Food pans hang by their rims in a well 334 mm wide, two deep and several across, at 177 mm pitch. A support is needed between neighbouring columns, 21,000 a year; it carries half of four full pans, about 40 N, and closes the gap between them against cold air. The pans' bowls stand 27 mm apart below 13 mm rims. On each long wall of the well is a 15 mm ledge, with a notch 26 mm wide and 5 mm deep in its free edge at every support. Cooks lift the supports out for washing, and salt and vinegar run over them.

Loose, washable and in contact with food acids: 304 stainless, 1.2 mm, laser-cut and folded into a channel.

The channel is 25 mm wide, so it fits between the bowls with 1 mm each side and carries 12 mm of each rim. Its flanges hang down to 12 mm below the ledge and end 312 mm apart, inside the 314 mm between the notches. They locate the bar sideways and endways, so it needs no screws.

Only the flat web goes on over the ledges, as tongues 18 mm wide and 331 mm long overall. Each tongue rests on 8.5 mm of ledge. Under 40 N the channel sees 40 x 314 / 8 / 105 mm³ = 15 MPa, and the root of a tongue 20 x 5.2 / 4.3 mm³ = 24 MPa, so strength to spare remains for a hand that leans on it.

The part in FreeCAD (millimetres):

```python
"""Pan bar. Lies on the ledges between two columns of pans."""

import FreeCAD as App
import Part
from FreeCAD import Vector

THICK = 1.2
WELL_W = 334
LEDGE = 15
BAR_W, BAR_NOTCH = 25, 5
LIP = 12

x, y = BAR_W / 2, WELL_W / 2 - LEDGE + BAR_NOTCH - 1


def rounded_box(half_width, height, radius):
    """Box standing at -LIP, with its two long top edges rounded."""
    box = Part.makeBox(2 * half_width, 2 * y, height, Vector(-half_width, -y, -LIP))
    top = height - LIP
    edges = [
        e
        for e in box.Edges
        if abs(e.CenterOfMass.z - top) < 1e-6 and abs(e.CenterOfMass.y) < 1e-6
    ]
    return box.makeFillet(radius, edges)


inside = rounded_box(x - THICK, LIP, THICK)
tongue = Part.makeBox(
    2 * x - 7, WELL_W - 3, THICK, Vector(-(2 * x - 7) / 2, -(WELL_W - 3) / 2, 0)
)
bar = rounded_box(x, LIP + THICK, 2 * THICK).cut(inside).fuse(tongue).removeSplitter()

result = bar
Part.show(result)
```
